A mains microscope's hollow cast base, 174 x 209 mm inside with 22 mm corners, needs a closure that carries its electrics and covers a rear opening 75 mm wide and 27 mm high above the table. Measured from the optical axis and the table, the front wall's inside is at y = -65.5; M3 bosses end at z = 6.5 at (±74, -48) and (±74, 125); 5 mm feet at (±60, -52) and (±60, 124) carry 50 N together; a 40 mm wide lamp unit enters between y = -27 and 54 and is screwed at (±29, 12); a board stands at x = 32.5 and 75.5, y = 48.5 and 99.5, a shield at (±15, 80), a control bracket at (-7, 93) and (-7, 105), and 4 mm earth studs at (-38, 64) and (-38, 131). The rear takes a fuse holder at x = 20 and a cord bush at x = -20, both at z = 18, in double-D holes of 12.2 and 12.7 with 11.2 flats; the lamp gives off 30 W, and 4,000 are needed a year.

One piece of 1.5 mm steel closes the base, conducts to earth and turns up into the rear panel. It is laser-cut and bent, since 4,000 a year with this many holes doesn't call for a stamping die, and then painted, with the earth seats masked.

The plate is 172.8 mm wide, so it drops into the base with 0.6 mm a side. On both sides of the panel it ends at y = 137, clear of the bend, and so leaves a gap of about 7 mm to the rear wall; these two gaps face the table and are too narrow for a finger, but small objects can enter. The panel is 80 mm wide and reaches z = 29, which covers the opening's edges by 2 mm or more. Its bend has a 1.5 mm inside radius.

The lamp opening is 40.8 x 81.2 mm. Fourteen slots of 30 x 3 mm let in cooling air through about 1,230 mm², with 4 mm webs between them. Most fixing holes are 4.2 mm, for clinched nuts and standoffs, because 1.5 mm of sheet holds only three M3 threads. Each foot's 12.5 N acts about 15 mm from a screw, so the sheet hardly bends.

The model, in FreeCAD:

```python
"""Bottom plate."""

import math
import FreeCAD as App
import Part
from FreeCAD import Vector

BASE_W = 180
BASE_FRONT = -68.5
WALL = 3
PLATE_Z, SHEET, PANEL_Y, PANEL_W, PANEL_TOP, INLET_X, INLET_Z = 5, 1.5, 142, 80, 29, 20, 18
WHEEL_Y = 99
POT_X = -18
DOOR_FRONT = -33
DOOR_BACK = 54
DOOR_LEG_W = 40
SHIELD_Y = 71.5
BOARD_AT, BOARD_W, BOARD_L = (54, 74), 52, 60
UP = Vector(0, 0, 1)
SIDES = (-1, 1)


def rounded_box(x0, x1, y0, y1, z0, z1, r):
    """A box with its upright edges rounded."""
    box = Part.makeBox(x1 - x0, y1 - y0, z1 - z0, Vector(x0, y0, z0))
    return box.makeFillet(r, [e for e in box.Edges if e.BoundBox.ZLength > (z1 - z0) / 2])


def slot(x, y, length, width):
    """A slot along x, cut through the sheet."""
    r, z = width / 2, PLATE_Z - 1
    a, b = x - length / 2 + r, x + length / 2 - r
    wire = Part.Wire([
        Part.LineSegment(Vector(a, y - r, z), Vector(b, y - r, z)).toShape(),
        Part.Arc(Vector(b, y - r, z), Vector(b + r, y, z), Vector(b, y + r, z)).toShape(),
        Part.LineSegment(Vector(b, y + r, z), Vector(a, y + r, z)).toShape(),
        Part.Arc(Vector(a, y + r, z), Vector(a - r, y, z), Vector(a, y - r, z)).toShape(),
    ])
    return Part.Face(wire).extrude(UP * (SHEET + 2))


def double_d(x, d, flats):
    """A round hole with two upright flats, cut through the rear panel."""
    y = PANEL_Y - 2
    rod = Part.makeCylinder(d / 2, 3, Vector(x, y, INLET_Z), Vector(0, 1, 0))
    return rod.common(Part.makeBox(flats, 5, 2 * d, Vector(x - flats / 2, y - 1, INLET_Z - d)))


def drill(points, d):
    return [Part.makeCylinder(d / 2, SHEET + 2, Vector(x, y, PLATE_Z - 1)) for x, y in points]


def rear_panel():
    """The rear panel, with its bend and a flat leg that reaches into the plate."""
    bend = PANEL_Y - 2 * SHEET
    outer, inner = 2 * SHEET, SHEET
    mid_z = PLATE_Z + outer  # height of the bend's axis
    s = math.sqrt(0.5)

    def at(y, z):
        return Vector(-PANEL_W / 2, y, z)

    wire = Part.Wire([
        Part.LineSegment(at(bend - 3, PLATE_Z), at(bend, PLATE_Z)).toShape(),
        Part.Arc(at(bend, PLATE_Z), at(bend + outer * s, mid_z - outer * s), at(PANEL_Y, mid_z)).toShape(),
        Part.LineSegment(at(PANEL_Y, mid_z), at(PANEL_Y, PANEL_TOP)).toShape(),
        Part.LineSegment(at(PANEL_Y, PANEL_TOP), at(PANEL_Y - SHEET, PANEL_TOP)).toShape(),
        Part.LineSegment(at(PANEL_Y - SHEET, PANEL_TOP), at(PANEL_Y - SHEET, mid_z)).toShape(),
        Part.Arc(at(PANEL_Y - SHEET, mid_z), at(bend + inner * s, mid_z - inner * s), at(bend, PLATE_Z + SHEET)).toShape(),
        Part.LineSegment(at(bend, PLATE_Z + SHEET), at(bend - 3, PLATE_Z + SHEET)).toShape(),
        Part.LineSegment(at(bend - 3, PLATE_Z + SHEET), at(bend - 3, PLATE_Z)).toShape(),
    ])
    return Part.Face(wire).extrude(Vector(PANEL_W, 0, 0))


PLATE_BOSSES = [(x * 74, y) for x in SIDES for y in (-48, 125)]
CLINCH = 4.2  # hole for self-clinching M3 nuts and standoffs
DOOR_HOLES = [(x * 29, 12) for x in SIDES]
BRACKET_FEET = [(POT_X + 11, WHEEL_Y + y * 6) for y in SIDES]
SHIELD_FEET = [(x * 15, SHIELD_Y + 8.5) for x in SIDES]
STANDOFFS = [(BOARD_AT[0] + x * (BOARD_W / 2 - 4.5), BOARD_AT[1] + y * (BOARD_L / 2 - 4.5)) for x in SIDES for y in SIDES]
EARTHS = [(-38, 131), (-38, 64)]
INLETS, INLET_FLATS = {INLET_X: 12.2, -INLET_X: 12.7}, 11.2  # double-D holes keep fuse holder and cord bush from turning

plate = rounded_box(
    WALL + 0.6 - BASE_W / 2, BASE_W / 2 - WALL - 0.6,
    BASE_FRONT + WALL + 0.6, PANEL_Y - 2 * SHEET - 2,
    PLATE_Z, PLATE_Z + SHEET, 22,
)
plate = plate.fuse(rear_panel()).removeSplitter()

cuts = [rounded_box(
    -DOOR_LEG_W / 2 - 0.4, DOOR_LEG_W / 2 + 0.4,
    DOOR_FRONT + 6, DOOR_BACK + 0.2,
    PLATE_Z - 1, PLATE_Z + SHEET + 1, 0.5,
)]
cuts += drill(PLATE_BOSSES, 3.4)
cuts += [slot(x, 5 + i * 7, 30, 3) for x in (-55, 55) for i in range(-3, 4)]
cuts += [double_d(x, d, INLET_FLATS) for x, d in INLETS.items()]
cuts += drill(DOOR_HOLES + BRACKET_FEET + SHIELD_FEET + STANDOFFS, CLINCH)
cuts += drill(EARTHS, 4)

result = plate.cut(cuts).removeSplitter()
Part.show(result)
```
